Heating water at up to 110 °C is shut off by this disc, against 10 bar, in a radiator valve meant for 10,000 strokes. It is carried by a brass part with a 12 mm flange behind it, a 4 mm stud 3.6 mm long through it, and a 6.8 mm barb in front, over which it must be pushed. The seat is a 9 mm bore with a 0.5 mm chamfer at 45 degrees. At first contact the flange's face is 2.5 mm from the chamfer's upper edge, and it then moves 0.5 mm nearer. The disc lifts 2.5 mm to open, in a 16 mm chamber, and should leave the water a clear way round it. The plant needs 100,000 each year.

Hot water and a stretch over a 6.8 mm barb call for rubber, and EPDM suits both. The sealing face is a 45 degree cone that matches the seat's chamfer, so it meets the land along its whole width and centres itself.

The disc is 12 mm across, like its flange, which leaves 2 mm all round in the chamber. A 1.5 mm rim comes first, then the cone, down to 7 mm at a total height of 4 mm. At the chamfer's upper edge that puts 2.5 mm of rubber behind the contact, so the 0.5 mm of extra travel squeezes it by 20%.

The hole is 3.7 mm for a 4 mm stud, an 8% stretch that keeps it snug. The height is 0.4 mm more than the stud's length, so flange and barb pinch the disc. It is compression moulded, with the parting line at its back, away from the cone.

CAD program (FreeCAD, mm):

```python
"""Sealing disc."""

import FreeCAD as App
import Part
from FreeCAD import Vector

DISC_D = 12
DISC_HOLE = 3.7
DISC_RIM = 1.5
DISC_HEIGHT = 4

profile = Part.makePolygon([
    Vector(DISC_HOLE / 2, 0, 0),
    Vector(DISC_D / 2, 0, 0),
    Vector(DISC_D / 2, 0, -DISC_RIM),
    Vector(DISC_D / 2 - (DISC_HEIGHT - DISC_RIM), 0, -DISC_HEIGHT),
    Vector(DISC_HOLE / 2, 0, -DISC_HEIGHT),
    Vector(DISC_HOLE / 2, 0, 0),
])
result = Part.Face(profile).revolve(Vector(0, 0, 0), Vector(0, 0, 1), 360)

Part.show(result)
```
